Field crews open this cover on a river bank, with cold hands and no tools, to change the cells in an instrument case sealed to IP67. The case's rim is a drum of 83 mm outside radius with a wall of 6.5 mm and a nose 76 mm wide that ends 135 mm ahead of the centre. In the rim lies a sponge cord that stands 0.9 mm proud and pushes back with 0.2 N per mm. M5 threads for four thumb screws sit in corner lobes, 62 mm each way from the centre. The screws also hold a 3 mm sun shield, which needs an air gap under it, and nothing may drop off when the cover is lifted. The cells' tops are 35 mm below the rim. 150 a year.

The screws stop at 62 mm and the nose runs on to 135 mm, so the cord tries to lift the nose. That decides the shape. A plain 10 mm plate would bend there. A spine under it, 10 mm wide and 21 mm deep, makes the nose about eight times as stiff, and a cross rib stiffens the drum. Both stay 14 mm above the cells. I expect under 0.2 mm of lift after creep, against 0.9 mm of squeeze, to be tested.

It is milled from acetal sheet, with ribs, spigot and sealing face in one set-up so that the face is flat. The 2 mm spigot has 0.5 mm of play and finds the case by feel.

Four bosses hold the shield 4 mm clear of the lid. Each is tapped M5 at the top and opened to 5.5 mm below: a screw with a thin waist is wound through and then can't fall out. The top edge is rounded 2 mm.

CAD program (CadQuery, mm):

```python
"""Lid."""

import cadquery as cq

M5 = (5, 0.8)
M5_HOLE = 5.5
CHAMFER = 0.5
CASE_R = 83
CASE_WALL = 6.5
CASE_BLEND = 8.5
LOBE, LOBE_TIP, LOBE_W, LOBE_R, NOSE_X, NOSE_HALF, NOSE_R = 62, 95, 22, 4, 135, 38, 6
ROOM_R = 20
LID_T, LID_LAP, SPIGOT_H, SPIGOT_PLAY, LID_EDGE = 10, 1.5, 2, 0.5, 2
BOSS_D = 12
BOSS_H = 4
THUMB_THREAD = 8
RIB_W, RIB_H, RIB_BLEND, SPINE_X, CROSS_X, CROSS_L = 10, 21, 8.5, (-50, 122), 52, 100
LOBES = [(a * LOBE, b * LOBE) for a in (-1, 1) for b in (-1, 1)]


def rounded_slab(tip, length, width, radius):
    """A thin rounded rectangle under the XY plane, reaching back from x = tip."""
    return (
        cq.Workplane(origin=(tip - length / 2, 0, 0))
        .rect(length - 2 * radius, width - 2 * radius)
        .offset2D(radius)
        .extrude(-1)
    )


def case_outline(grow=0.0, lobes=False, nose_x=NOSE_X, nose_r=NOSE_R):
    """The drum with its nose, seen from above; drawn too large and shrunk, which blends its hollows."""
    nose_l = nose_x + CASE_BLEND
    outline = (
        cq.Workplane()
        .circle(CASE_R + CASE_BLEND)
        .extrude(-1)
        .union(rounded_slab(nose_l, nose_l, 2 * (NOSE_HALF + CASE_BLEND), nose_r + CASE_BLEND))
    )
    if lobes:
        lobe = rounded_slab(LOBE_TIP + CASE_BLEND, LOBE_TIP / 2, LOBE_W + 2 * CASE_BLEND, LOBE_R + CASE_BLEND)
        for angle in (45, 135, 225, 315):
            outline = outline.union(lobe.rotate((0, 0, 0), (0, 0, 1), angle))
    return outline.faces(">Z").wires().toPending().offset2D(grow - CASE_BLEND).val()


def room_outline(grow=0.0):
    """The inside of the wall, with rounder corners for the cutter and the seals."""
    return case_outline(grow - CASE_WALL, nose_r=ROOM_R + CASE_WALL)


def lid_outlines():
    """Edge and spigot."""
    return case_outline(LID_LAP, lobes=True), room_outline(-SPIGOT_PLAY)


def lid_ribs():
    aft, fore = SPINE_X
    spine = cq.Workplane().center((aft + fore) / 2, 0).slot2D(fore - aft, RIB_W).extrude(-RIB_H)
    cross = cq.Workplane().center(CROSS_X, 0).slot2D(CROSS_L, RIB_W, 90).extrude(-RIB_H)
    crossing = cq.selectors.BoxSelector(
        (CROSS_X - RIB_W, -RIB_W, -RIB_H), (CROSS_X + RIB_W, RIB_W, 0)
    )
    return spine.union(cross).edges("|Z").edges(crossing).fillet(RIB_BLEND)


edge, spigot = lid_outlines()
plate = cq.Workplane().add(edge).toPending().extrude(LID_T).faces(">Z").edges().fillet(LID_EDGE)
plug = cq.Workplane().add(spigot).toPending().extrude(-SPIGOT_H).faces("<Z").edges().chamfer(CHAMFER)
bosses = cq.Workplane().pushPoints(LOBES).circle(BOSS_D / 2).extrude(LID_T + BOSS_H)
holes = cq.Workplane().pushPoints(LOBES).circle(M5[0] / 2).extrude(LID_T + BOSS_H)
thumb_holes = cq.Workplane().pushPoints(LOBES).circle(M5_HOLE / 2).extrude(THUMB_THREAD)

result = plate.union(plug).union(lid_ribs()).union(bosses).cut(holes).cut(thumb_holes)
```
